Please design the insulation between a toroidal coil and the earthed steel can round it. The coil carries 12 V at most; the danger is a sharp steel edge rubbing through its enamel.

All sizes are from the ring's axis and the coil's mid-height, in mm. The coil's section is 9.1 wide and 17.1 high, centred at radius 43.5, with corners of about 1.35. The can is 10.2 wide inside and 19 high, and closes over the coil from both ends. A foam ring, radius 41 to 46, sits between insulation and can at each end and needs 0.65 of height.

On the outer side a lug, 7 wide, leaves the coil between z 4 and 6.4, with wire ends lying on it. The can is cut away there, 8.4 wide from z -7.4 to 7.4, since its two halves are alike.

We build 20,000 coils a year.

Between coil and can there is only 0.55 mm on each side, so the insulation must be thin film. PET film drawn hot over a ring gives a 0.3 mm wall, which a moulding of this diameter would hardly fill.

A closed ring can't be slipped over a coil in one piece. I split it at mid-height into two cups, one from each end. They stop 0.2 mm apart so that they never butt and stand off; at 12 V that gap is harmless.

Each cup is 9.4 mm wide inside, 0.15 mm clear of the coil on each side, and 10 mm outside, 0.1 mm clear of the can. Outer corners of 1.6 mm let the film draw without tearing and leave a flat 6.8 mm wide for the 5 mm foam.

A notch 8 mm wide runs from the cup's edge up to z 7.2, over lug and wires. It is narrower than the can's, so film stands in front of the steel edge. Both cups have it, so one tool makes all 40,000.

The part in CadQuery (millimetres):

```python
"""Insulating cup."""

import cadquery as cq

PLAY = 0.2
CORE_R = 43.5
CORE_BUILD = 4
CORE_PLAY = 0.5
TROUGH_WALL = 1.5
TROUGH_H = 16
LID_T = 1.6
WINDING_T = 0.55
WINDING_PLAY = 0.15
FILM_T = 0.3
TROUGH_W = CORE_BUILD + 2 * (CORE_PLAY + TROUGH_WALL)
WINDING_W, WINDING_H = TROUGH_W + 2 * WINDING_T, TROUGH_H + 2 * WINDING_T
CUP_W, CUP_H = WINDING_W + 2 * (FILM_T + WINDING_PLAY), WINDING_H + 2 * FILM_T
TROUGH_R = 0.8
CUP_R = 1.6
TROUGH_RIM = TROUGH_H / 2 - LID_T
LUG_R = 54.5
NOTCH_W = 8
NOTCH_Z = TROUGH_RIM + 0.8  # the wire ends pass over the lug


def block(x0, x1, y0, y1, z0, z1):
    """A box between its faces."""
    return cq.Workplane("XY", origin=(x0, y0, z0)).box(x1 - x0, y1 - y0, z1 - z0, centered=False)


def ring(width, height, corner, middle=CORE_R):
    """A solid ring round the core, with a rounded rectangular section."""
    section = cq.Sketch().rect(width, height).vertices().fillet(corner)
    return (
        cq.Workplane("XZ", origin=(middle, 0, 0))
        .placeSketch(section)
        .revolve(360, (-middle, 0, 0), (-middle, 1, 0))
    )


def coil_shell(outside, inside):
    """A hollow ring round the core; outside and inside are width, height and corner of its section."""
    return ring(*outside).cut(ring(*inside))


def lug_notch(bottom):
    return block(CORE_R + TROUGH_W / 2 - TROUGH_R, LUG_R, -NOTCH_W / 2, NOTCH_W / 2, bottom, NOTCH_Z)


cup = (
    coil_shell((CUP_W, CUP_H, CUP_R), (CUP_W - 2 * FILM_T, CUP_H - 2 * FILM_T, CUP_R - FILM_T))
    .intersect(block(-LUG_R, LUG_R, -LUG_R, LUG_R, PLAY / 2, CUP_H))
    .cut(lug_notch(0))
)

result = cup
```
